A contactor rolls onto fixed copper stabs, which rows of sprung fingers grip from above and below. Design one finger. Datum: the clamping bolt's axis, and the terminal's face that the finger lies on; y runs toward the stab, in mm.

- The terminal is 6.35 thick and ends at y 13. The stab, equally thick, enters from the rear and may stand 2.5 high or low.
- Four fingers lie side by side above and four below, at x ±7.7 and ±14.3.
- A saddle 24 wide presses each row at y 0, with about 235 N from a spring. Its legs are 17 long, and must not meet those of the opposite saddle.
- Eight fingers share 720 A continuously, and 8.7 kA in a fault.
- With no stab present, the fingers must stay open enough to receive one.
- 24 per contactor: 9,600 a year.

Each finger is a small lever that carries 720 / 8 = 90 A. It is laser-cut from 6.35 mm copper, which fits their 6.6 mm pitch, then tumbled and silvered. The thinnest section, behind the nose, is 11.3 × 6.35 = 72 mm², or 1.25 A/mm².

Only a 4 mm heel touches the terminal; beyond it the underside is relieved by 1.5 mm, so it can rock. For a stab 2.5 mm off centre it dips 0.8 mm at the terminal's end.

A lug behind the terminal rests on that of the opposite finger. It holds the rounded noses 4.7 mm apart, and the 6.35 mm stab spreads them. The tips open to 17 mm, through a 40° lead and an 8° ramp.

The saddle lies in a notch 24.2 mm wide, 15 mm above the terminal. At that height opposite legs end 2 × 15 + 6.35 − 2 × 17 = 2.35 mm apart, so they never meet.

The model, in CadQuery:

```python
"""Finger. Only its heel lies on the terminal at z = 0. Its lug rests on that of the opposite finger, until the stab lifts its nose 0.83."""

import math
import cadquery as cq

PLATE = 6.35
BUS = 6.35
FINGER_BACK = 15
FINGER_H = 17
FINGER_L = (22, 62)
FINGER_SHOULDER, FINGER_NOSE_H = 16, 13  # its back slopes from the one to the other
FINGER_HEEL, FINGER_RELIEF, FINGER_LUG, FINGER_THROAT = 4, 1.5, (16, 22), (27, 36, 4)  # the cluster pitches on its heels, to a stab 2.5 high or low
FINGER_NOSE, FINGER_RAMP, FINGER_LEAD = (46, -1.1, 8), (10, 8), 40  # the ramp's length and angle, and the angle of the lead before it
SADDLE_W = 24


def tan(degrees):
    return math.tan(math.radians(degrees))


heel, tip, notch = -FINGER_L[0], FINGER_L[1], SADDLE_W / 2 + 0.1
(near, far, throat), (nose, low, _), (run, angle) = FINGER_THROAT, FINGER_NOSE, FINGER_RAMP
knee = (nose + run, low + run * tan(angle), 5)

# corners (y, z), or (y, z, radius) where they are rounded
corners = [
    (heel, 0, 0.5), (heel + FINGER_HEEL, 0), (heel + 2 * FINGER_HEEL, FINGER_RELIEF),
    (FINGER_LUG[0] - 1, FINGER_RELIEF, 1), *[(y, -BUS / 2, 1) for y in FINGER_LUG],
    (near, throat, 3), (far, throat, 3), FINGER_NOSE, knee,
    (tip, knee[1] + (tip - knee[0]) * tan(FINGER_LEAD), 2), (tip, FINGER_NOSE_H, 2),
    (FINGER_SHOULDER, FINGER_H), (notch, FINGER_H), (notch, FINGER_BACK),
    (-notch, FINGER_BACK), (-notch, FINGER_H), (heel, FINGER_H, 3),
]

finger = cq.Workplane("YZ").polyline([c[:2] for c in corners]).close().extrude(PLATE / 2, both=True)
for y, z, *radius in corners:
    if radius:
        finger = finger.edges(cq.selectors.NearestToPointSelector((0, y, z))).fillet(radius[0])

result = finger
```
